- Rear wall of the left hip block in a walking robot. It locates the hip's roll servo and helps to clamp it downward.
- Block coordinates, mm: x outward, y back, z up; the roll axis runs along y at x -4.75, z 0.
- Roll servo: case x -10.65 to 12.15, z ±5.9, shoulder at y 10. Boss Ø10.4, with a 6 wide nose toward +x. Its height is set from below and varies by 0.3 either way.
- Clamping: 50 N down at (0.75, 7.0), on a shoe whose top is at z 6.9.
- Bracket: tab in front of y 10, with M2 threads at (x, z) = (8, -9.5) and (8, -14).
- Side plate: inner face x -12.5, with Ø2.2 holes at (y, z) = (6.2, ±4).
- A horn turns behind y 16.
- 500 a year, used indoors.

Three neighbours meet this wall in three planes, so it is a 1 mm plate of 5052-H32 with two tabs, laser-cut and bent.

The wall lies on the servo's shoulder at y 10. Its keyhole has 0.1 of play sideways, but 0.3 more up and down, so the servo's height comes from the stack below and not from this edge. The boss reaches the side bend, which is opened by 4 mm there.

The top tab lies 0.75 above the shoe and has an M2 thread for the clamp screw. Above the keyhole only 1.05 mm of wall is left below the bend. The tab is therefore 16 long, far more than the screw needs, and forms an angle that stiffens this rim. Beside the keyhole's nose 7.35 of wall remains. Even if that took all of 50 N x 3.5 mm, it would see 175 / (7.35 / 6) = 143 MPa, below the sheet's yield of about 195.

The side tab has two M2 threads behind the side plate's holes. A leg of the wall reaches down to z -17, with two 2.2 holes for the bracket.

The part in CadQuery (millimetres):

```python
"""Hip back left."""

import cadquery as cq
from math import sqrt

T, BEND_R = 1.0, 1.0
SETBACK = BEND_R + T                    # from the outer corner of a square bend to the flat
TAPPED, CLEAR = 2.0, 2.2
PLAY = 0.1
SERVO_W, SERVO_L, SERVO_H = 11.8, 22.8, 24.0
SERVO_END = SERVO_W / 2                 # output axis to the near end
SERVO_SHIFT = SERVO_L / 2 - SERVO_END   # output axis to the middle of the case
BOSS_D = 10.4
NOSE_W = 6.0
NOSE_L = 7.5
POCKET = SERVO_H + 1.0
SHOE_GAP = 0.75
CLAMP_FACE = SERVO_END + T + SHOE_GAP   # middle of the case to the tab
CLAMP_IN, CLAMP_TAB = 3.0, 5.5          # from the tab's wall to the screw, and to the tab's end
HORN_FACE = 8.1
SPACER_H = 2.0
PIVOT_GAP = SPACER_H + PLAY
TIP = 0.5                               # how far a screw stands through its tapped sheet
SPAN = PIVOT_GAP + T + POCKET + HORN_FACE
CHEEK = SPAN / 2                        # middle to a cheek's inner face
CASE_FRONT = -CHEEK + PIVOT_GAP + T     # the wall under a roll servo's bottom
CASE_REAR = CASE_FRONT + POCKET         # the servo's shoulder
BLOCK = POCKET / 2
CASE_X = (T + TIP) / 2
ROLL_X = CASE_X - SERVO_SHIFT
ROLL_FLOAT = 0.3                        # the roll servo's keyhole leaves its height to the stack
TAB_ROOT, BLOCK_TOP, BLOCK_LOW, BLOCK_TAB = CLAMP_FACE + T - SETBACK, 6.0, -6.5, 6.0
SIDE_SCREW_Y, SIDE_SCREW_Z = CASE_REAR - 3.8, (4.0, -4.0)
BACK_SCREWS = [(8.0, -9.5), (8.0, -14.0)]
RING = 7.5                              # radius of the sheet round a servo's boss


def at_x(x):
    """Workplane (y, z) of a wall from x to x + T."""
    return cq.Workplane("YZ", origin=(x, 0, 0))


def at_y(y):
    """Workplane (x, z) of a wall from y to y + T."""
    return cq.Workplane("XZ", origin=(0, y + T, 0))


def at_z(z):
    """Workplane (x, y) of a wall from z to z + T."""
    return cq.Workplane("XY", origin=(0, 0, z))


def keyhole(plane, x, y, free):
    """The opening for a servo's boss; free widens it to both sides."""
    boss, nose = BOSS_D + 2 * PLAY, NOSE_W + 2 * (PLAY + free)
    seat = plane.center(x, y).slot2D(2 * free + boss, boss, 90).extrude(T)
    return seat.union(plane.center(x + NOSE_L / 2, y).slot2D(NOSE_L + nose, nose).extrude(T))


def bend(plane, centre, side, length):
    """A square bend round its centre, on the given side of the plane's y axis."""
    m = sqrt(0.5)
    return (
        cq.Workplane(plane, origin=centre)
        .moveTo(side * BEND_R, 0)
        .threePointArc((side * BEND_R * m, BEND_R * m), (0, BEND_R))
        .lineTo(0, SETBACK)
        .threePointArc((side * SETBACK * m, SETBACK * m), (side * SETBACK, 0))
        .close()
        .extrude(length)
    )


def block_back():
    """Holds the roll servo's boss, and the rear clamp screw in its top tab"""
    x0, x1, y1, gap = SETBACK - BLOCK, BLOCK + T, CASE_REAR + T - SETBACK, 2.0
    tab = (x0 + 1, 6.5)  # it stiffens the rim over the keyhole
    middle = CASE_REAR + T / 2

    back = (
        at_y(CASE_REAR)
        .polyline([(x0, BLOCK_LOW), (x0 + 2, -RING - ROLL_FLOAT), (4.5, -RING - ROLL_FLOAT),
                   (4.5, -17.0), (x1, -17.0), (x1, BLOCK_TOP - 1.5),
                   (tab[1], TAB_ROOT), (tab[0], TAB_ROOT), (x0, BLOCK_TOP)])
        .close()
        .pushPoints(BACK_SCREWS).circle(CLEAR / 2)
        .extrude(T)
        .edges("|Y and <Z").fillet(2)
        .edges(cq.selectors.NearestToPointSelector((4.5, middle, -RING - ROLL_FLOAT))).fillet(1)
        .edges(cq.selectors.NearestToPointSelector((x1, middle, BLOCK_TOP - 1.5))).fillet(1.5)
        .cut(keyhole(at_y(CASE_REAR), ROLL_X, 0, ROLL_FLOAT))
        # the boss lies at the bend, which is opened there
        .cut(at_y(CASE_REAR).center(x0 + 0.5, 0).rect(3, 2 * gap).extrude(T))
    )

    side = (
        at_x(-BLOCK)
        .polyline([(CASE_REAR - BLOCK_TAB, BLOCK_LOW), (y1, BLOCK_LOW),
                   (y1, BLOCK_TOP), (CASE_REAR - BLOCK_TAB, BLOCK_TOP)])
        .close()
        .pushPoints([(SIDE_SCREW_Y, z) for z in SIDE_SCREW_Z]).circle(TAPPED / 2)
        .extrude(T)
        .edges("|X and <Y").fillet(1.5)
    )

    top = (
        at_z(CLAMP_FACE)
        .polyline([(tab[0], CASE_REAR - CLAMP_TAB), (tab[1], CASE_REAR - CLAMP_TAB),
                   (tab[1], y1), (tab[0], y1)])
        .close()
        .pushPoints([(CASE_X, CASE_REAR - CLAMP_IN)]).circle(TAPPED / 2)
        .extrude(T)
        .edges("|Z and <Y").fillet(1)
    )

    part = back
    for start, end in [(BLOCK_LOW, -gap), (gap, BLOCK_TOP)]:
        part = part.union(bend("XY", (x0, y1, start), -1, end - start))
    part = part.union(bend("YZ", (tab[0], y1, TAB_ROOT), 1, tab[1] - tab[0]))
    return part.union(side).union(top)


result = block_back()
```
